- Carries eight free-running wheels round one link of a snake robot.
- Datum: servo axis at x = 0, x forward along the link's centre line.
- Servo: 40.2 mm wide (y). Ear faces at z = ±17, M2.5 threads at x = 24, y = ±17.3. Between the ears a hump 26 mm wide (y) rises to z = ±20.5. The corner at +y, −z is taken.
- Other screws at x = 46, y = ±17.3 need a driver from ±z.
- A hinge base bolts on at x = 56: 54 × 33 mm, crossed by 42 × 43 mm (y × z).
- A wiring strip's outer face lies at y = 21.7. Stop it lifting at x = 46 to 48, 6 to 9 mm either side of z = 0.
- Wheels: 15 mm across, 9 wide, tyres 7 wide. Knurled pins 2 × 18 mm at x = 36.5, 37.5 mm from the centre line, every 45°.
- Load: 38 N on any one wheel. Dry rubble.
- Room, with the neighbouring links bent by 80°: x = 17 to 58 inside a 70 mm circle; for the wheels, x = 29 to 44 inside a 90 mm circle.
- 70 a year.

Eight wheel openings all round would need a mould with eight slides, too much for 70 a year. So I print the collar in ABS, standing on its open rear rim.

The drum is 70 mm across and 40 mm long, with a 2.4 mm wall. The wheels reach in to a radius of 30 mm, past the drum's inside at 32.6 mm, so each has a window. Its two lugs stand 9.8 mm apart and are 4.1 mm thick. At 38 N each pin hole bears 19 / (2 × 4.1) = 2.3 MPa. The lugs' outer rims are chamfered by 2 mm, which leaves 1.4 mm to the floor when the link lies on two rows of wheels.

Three bosses sit on the servo's ears and hook round its corners. Holes of 5.5 mm through the drum let the driver in. The front face has a cross-shaped window for the hinge base, with 0.3 mm play. Two ramped ribs ride up onto the wiring strip and hold it down.

CAD program (build123d, mm):

```python
"""Collar."""

from build123d import *

M25_CLEAR = 2.7
WALL = 2.4
PLAY = 0.3
LEAD_IN = 0.4
OVERLAP = 1  # by which a boss runs into the drum's wall; a rib runs in by half
SERVO_W = 40.2
EAR_T = 34
EAR_Y = 17.3
COLLAR_EAR_X = 24
CRADLE_EAR_X = 46
HUMP_W = 26
ARM_T = 2.5
ARM_GAP = 49
ARM_ROOT = 33
ROOT_R = 1
FLANGE_SPAN = 43
FLANGE_L = 42
COLLAR_D, COLLAR_REAR, COLLAR_FRONT, COLLAR_FACE_T, COLLAR_EDGE = 70, 17.5, 57.5, 3, 0.6
WHEELS, WHEEL_X, AXLE_R = 8, 36.5, 37.5
WHEEL_D = 15
WHEEL_GAP, WHEEL_ROOM, WINDOW_L = 9.8, 0.7, 14
LUG_R, LUG_T, LUG_EDGE = 4.5, 4.1, 2
PIN_D, PIN_L = 2, 18
ACCESS_D = 5.5
BOSS_L, BOSS_SEAT, BOSS_LIP, BOSS_GAP = 11, 3, 4, 34.3
KEEPER_X, KEEPER_SPAN = 46, 12  # two ribs hold the wire guard's front end on the servo
COLLAR_SCREWS = [(1, 1), (-1, 1), (-1, -1)]  # the fourth corner is the wire guard's
GUARD_T = 1.6
ARM_OUT = ARM_GAP / 2 + ARM_T
GUARD_Y = SERVO_W / 2 + GUARD_T
FLIP = Rot(180, 0, 0)


def led_in_hole(d, depth):
    """A hole with a chamfered mouth, at the present locations."""
    CounterSinkHole(d / 2, d / 2 + LEAD_IN, depth, counter_sink_angle=90)


def hinge_outline(play):
    """The cross that a hinge bracket's base fills, seen along the link."""
    with BuildSketch(mode=Mode.PRIVATE) as cross:
        Rectangle(2 * ARM_OUT + 2 * play, ARM_ROOT + 2 * play)
        Rectangle(FLANGE_L + 2 * play, FLANGE_SPAN + 2 * play)
        Rectangle(FLANGE_L + 2 * ROOT_R + play, ARM_ROOT + 2 * ROOT_R + play)
    return cross.sketch


def lug_pair():
    """Both lugs of a wheel as one, along Z. Their outer rims are cut back, so that they clear the floor when the snake lies on two rows of wheels."""
    root = AXLE_R - COLLAR_D / 2 + WALL + OVERLAP + LUG_EDGE
    with BuildPart(mode=Mode.PRIVATE) as lugs:
        with BuildSketch():
            Circle(LUG_R)
            Rectangle(2 * LUG_R, root, align=(Align.CENTER, Align.MAX))
        extrude(amount=WHEEL_GAP / 2 + LUG_T, both=True)
        chamfer([edge for end in lugs.faces().filter_by(Axis.Z) for edge in end.edges().sort_by(Axis.Y)[1:]], LUG_EDGE)
    return lugs.part


outer, inner = COLLAR_D / 2, COLLAR_D / 2 - WALL
axles = [Plane(Rot(360 / WHEELS * k, 0, 0) * Pos(WHEEL_X, 0, AXLE_R) * Rot(90, 0, 0)) for k in range(WHEELS)]
lugs = lug_pair()
with BuildPart() as collar:
    with BuildSketch(Plane.YZ.offset(COLLAR_REAR)):
        Circle(outer)
    extrude(amount=COLLAR_FRONT - COLLAR_REAR)
    chamfer(collar.edges().filter_by(GeomType.CIRCLE), COLLAR_EDGE)
    with Locations(*axles):
        add(lugs)
    with BuildSketch(Plane.YZ.offset(COLLAR_REAR)):
        Circle(inner)
    extrude(amount=COLLAR_FRONT - COLLAR_FACE_T - COLLAR_REAR, mode=Mode.SUBTRACT)
    # Bosses that sit on the servo's ears and hook round its corners
    with BuildSketch(Plane.YZ.offset(COLLAR_REAR)):
        for y, z in COLLAR_SCREWS:
            seat, side, hump = BOSS_GAP / 2, SERVO_W / 2 + PLAY / 2, HUMP_W / 2 + PLAY
            shape = [(hump, seat), (side, seat), (side, seat - BOSS_LIP), (outer, seat - BOSS_LIP), (outer, outer), (hump, outer)]
            Polygon(*[(y * u, z * v) for u, v in shape][::y * z], align=None)
        Circle(inner + OVERLAP, mode=Mode.INTERSECT)
    extrude(amount=BOSS_L)
    chamfer(collar.edges().filter_by(GeomType.LINE).group_by(Axis.X)[0], LEAD_IN)
    with BuildSketch(Plane.YZ.offset(COLLAR_FRONT)):
        add(hinge_outline(PLAY))
    extrude(amount=-COLLAR_FACE_T, mode=Mode.SUBTRACT)
    # Keepers, which ride up onto the wire guard
    tip, root, face = GUARD_Y + PLAY / 2, inner + OVERLAP / 2, COLLAR_FRONT - COLLAR_FACE_T
    for z in (KEEPER_SPAN / 2, -KEEPER_SPAN / 2 - WALL):
        with BuildSketch(Plane.XY.offset(z)):
            Polygon((KEEPER_X - root + tip, root), (KEEPER_X, tip), (face, tip), (face, root), align=None)
        extrude(amount=WALL)
    with Locations(*axles):
        Cylinder(WHEEL_D / 2 + WHEEL_ROOM, WHEEL_GAP, mode=Mode.SUBTRACT)
        Box(WINDOW_L, WHEEL_D, WHEEL_GAP, mode=Mode.SUBTRACT)
        with Locations(Pos(0, 0, -PIN_L / 2) * FLIP):
            led_in_hole(PIN_D, PIN_L + 1)
    for z in (1, -1):
        with BuildSketch(Plane.XY.offset(z * (EAR_T / 2 + BOSS_SEAT))):
            with Locations(*[(x, y) for x in (COLLAR_EAR_X, CRADLE_EAR_X) for y in (EAR_Y, -EAR_Y)]):
                Circle(ACCESS_D / 2)
        extrude(amount=z * outer, mode=Mode.SUBTRACT)
    with Locations(*[(COLLAR_EAR_X, y * EAR_Y, z * EAR_T / 2) for y, z in COLLAR_SCREWS]):
        Cylinder(M25_CLEAR / 2, 2 * BOSS_SEAT + 1, mode=Mode.SUBTRACT)

result = collar.part
```
